Fingers must be kept out of the gears on the back of a hand-cranked machine. Positions are (across, up) in mm, seen from the front, from the middle of a 200 x 270 frame plate. A gear of 188 mm tip and 170 mm root diameter turns at (-55.5, -7.3) and reaches 26.5 behind the plate; its 35 mm end washer and screw reach 40.5. A 51 mm pinion at (-61.4, 104.5) drives it, and that 28 mm shaft passes out to a lever which sweeps 36 behind the plate. A latch pivots on a pin at (-10.1, 108.1), which ends 27 behind the plate with an M5 thread and would be better held at both ends. A 2.5 mm pull wire leaves to the right at height 75.5, close to the plate, and moves 5 outwards and 3 up at the latch; it tilts 9° with the latch, and so rises 9 at 48 across. Quantity: 150 a year.

The shape is a deep dish with a round side and rounded corners. At 150 a year a sand casting in A356 aluminium gives it from one simple pattern. The joint face and, 27 mm below it, the face of the latch's pad are milled in one setting, the holes drilled and the whole painted. Walls are 5 mm with 1.5° of draft.

It is 35 mm high, just under the lever's sweep, and leaves 3.5 mm behind the gear. The gear's washer and screw stand out further, so the back has a 150 mm opening round them. The teeth start at 170 mm, so they stay covered from behind. On the left the gear overhangs the plate by 50 mm, and there the dish alone would let fingers in from the front, through a gap some 60 mm wide and 190 mm high. A 2 mm steel sheet closes it. It is a separate piece, as a cast wall there could not pass the gear when the dish goes on from behind; the model below is the casting alone. It stands 2 mm in front of the joint face, as the gear turns only 0.5 mm behind that face, and is held to the plate's left edge by a bent flange and two M5 x 12 button-head screws. The 2 mm slit left at the rim is too narrow for a finger. The plate's designer is asked for the sheet and for two holes in the plate. The sheet follows the dish's rim, 104 mm from the gear's centre, and runs from 100 mm below the plate's middle to 85 mm above it; its flange is bent forward, 20 mm deep, with two 5.5 mm holes. The plate's holes are M5, tapped 13 mm deep into its left edge. Both pairs lie 75 mm above and below the plate's middle and 12.5 mm in front of the joint face. The guard must not go into use without the sheet.

Two M5 screws run down 14 mm bosses into the frame. The third goes into the latch's pin, through a pad 3 mm high that meets its end and so supports it. A 14 x 4 mm notch in the joint face lets the wire out.

The model, in FreeCAD:

```python
"""Guard."""

import FreeCAD as App
import Part
from FreeCAD import Vector
from math import atan2, cos, degrees, radians, sin, sqrt, tan


def polar(r, angle, about=(0, 0)):
    return about[0] + r * cos(radians(angle)), about[1] + r * sin(radians(angle))


CLEAR = {4: 4.5, 5: 5.5, 6: 6.6, 10: 11, 12: 13.5}
CSK_D = {4: 9, 5: 11.2, 6: 13.4}  # ISO 10642 heads
CLAMP_D = 6.6
ROLL_CENTRES, PINION_CENTRES, CRANK_CENTRES = 125, 84.15, 111.9
ROLL_X, PINION_BEARING, CRANK_BEARING = 8, 139, 93
LOWER = (ROLL_X, -ROLL_CENTRES / 2)
GEAR_AT = polar(PINION_CENTRES, PINION_BEARING, LOWER)
CRANK_AT = polar(CRANK_CENTRES, CRANK_BEARING, GEAR_AT)
GUARD_R, GUARD_H, GUARD_WALL, GUARD_LEFT, GUARD_TOP, GUARD_DRAFT, GUARD_FILLET = 104, 35, 5, -97, 137.5, 1.5, 3
GUARD_CORNERS = (10, 28, 50, 60)  # neck, top left, top right, bottom right
GUARD_OPENING_D, GUARD_CRANK_D = 150, 32
GUARD_CLAMPS = [polar(86, angle, GEAR_AT) for angle in (50, 180, 290)]  # hold the casting for facing
GUARD_SCREWS, GUARD_BOSS_D, GUARD_PAD = [(39, 36), (-7, -101)], 14, (18, 3)
WIRE_NOTCH, WIRE_RISE = (14, 4), 4
LATCH_AT = polar(124, 68.5, GEAR_AT)
LATCH_TURN = -64.7
WIRE_ARM = 36
WIRE_AT = polar(WIRE_ARM, LATCH_TURN, LATCH_AT)


def line(start, end):
    return Part.LineSegment(Vector(*start), Vector(*end)).toShape()


def arc(centre, r, start, end):
    points = [Vector(*polar(r, angle, centre)) for angle in (start, (start + end) / 2, end)]
    return Part.Arc(*points).toShape()


def lowest_face(shape):
    return min(shape.Faces, key=lambda face: face.CenterOfMass.z)


def guard_outline(inset):
    x, h = GEAR_AT
    r, left, top = GUARD_R - inset, GUARD_LEFT + inset, GUARD_TOP - inset
    right, bottom = x + r, h - r
    neck = GUARD_CORNERS[0] + inset
    top_left, top_right, bottom_right = (radius - inset for radius in GUARD_CORNERS[1:])
    # centre of the neck's fillet, from the gear's centre
    dx = left - neck - x
    dy = sqrt((r + neck) ** 2 - dx ** 2)
    angle = degrees(atan2(dy, dx))
    return Part.Wire([
        line((left, h + dy), (left, top - top_left)),
        arc((left + top_left, top - top_left), top_left, 180, 90),
        line((left + top_left, top), (right - top_right, top)),
        arc((right - top_right, top - top_right), top_right, 90, 0),
        line((right, top - top_right), (right, bottom + bottom_right)),
        arc((right - bottom_right, bottom + bottom_right), bottom_right, 0, -90),
        line((right - bottom_right, bottom), (x, bottom)),
        arc((x, h), r, 270, angle),
        arc((x + dx, h + dy), neck, angle - 180, 0),
    ])


def guard_outside():
    """The joint face lies on z = 0."""
    base = guard_outline(GUARD_H * tan(radians(GUARD_DRAFT))).translated(Vector(0, 0, -GUARD_H))
    body = Part.makeLoft([guard_outline(0), base], True, True)
    return body.makeFillet(GUARD_FILLET, lowest_face(body).Edges)


def guard_inside(pad_height=GUARD_PAD[1]):
    depth = GUARD_H - GUARD_WALL
    # sharp-cornered and one wall too small: growing it rounds the corners beside the bosses
    core = Part.Face(guard_outline(2 * GUARD_WALL))
    for x, y in GUARD_SCREWS:
        boss = Part.makeCircle(GUARD_BOSS_D / 2 + GUARD_WALL, Vector(x, y, 0))
        core = core.cut(Part.Face(Part.Wire(boss))).Faces[0]
    rim = core.makeOffset2D(GUARD_WALL).Wires[0]
    floor = core.makeOffset2D(GUARD_WALL - depth * tan(radians(GUARD_DRAFT))).Wires[0]
    floor = floor.translated(Vector(0, 0, -depth))

    latch = Vector(*LATCH_AT, -depth)
    pad = Part.makeCylinder(GUARD_PAD[0] / 2, pad_height, latch)
    opening = Part.makeCone(
        GUARD_OPENING_D / 2, GUARD_OPENING_D / 2 + 0.5, GUARD_WALL, Vector(*GEAR_AT, -GUARD_H)
    )
    inside = Part.makeLoft([rim, floor], True, True)
    inside = inside.makeFillet(GUARD_FILLET, lowest_face(inside).Edges)
    inside = inside.cut(pad)
    foot = min(lowest_face(inside).Edges, key=lambda edge: edge.CenterOfMass.distanceToPoint(latch))
    return inside.makeFillet(2, [foot]).fuse(opening)


def hole(diameter, at):
    return Part.makeCylinder(diameter / 2, GUARD_H, Vector(*at, -GUARD_H))


guard = guard_outside().cut(guard_inside())
guard = guard.cut(hole(GUARD_CRANK_D, CRANK_AT))
for at in GUARD_CLAMPS:
    guard = guard.cut(hole(CLAMP_D, at))

for at in [*GUARD_SCREWS, LATCH_AT]:
    head = Part.makeCone(CSK_D[5] / 2, 0, CSK_D[5] / 2, Vector(*at, -GUARD_H))
    guard = guard.cut(hole(CLEAR[5], at).fuse(head))

notch = Part.makeBox(
    4 * GUARD_WALL,
    *WIRE_NOTCH,
    Vector(
        GEAR_AT[0] + GUARD_R - 2 * GUARD_WALL,
        WIRE_AT[1] + WIRE_RISE - WIRE_NOTCH[0] / 2,
        -WIRE_NOTCH[1],
    ),
)

result = guard.cut(notch).removeSplitter()
Part.show(result)
```
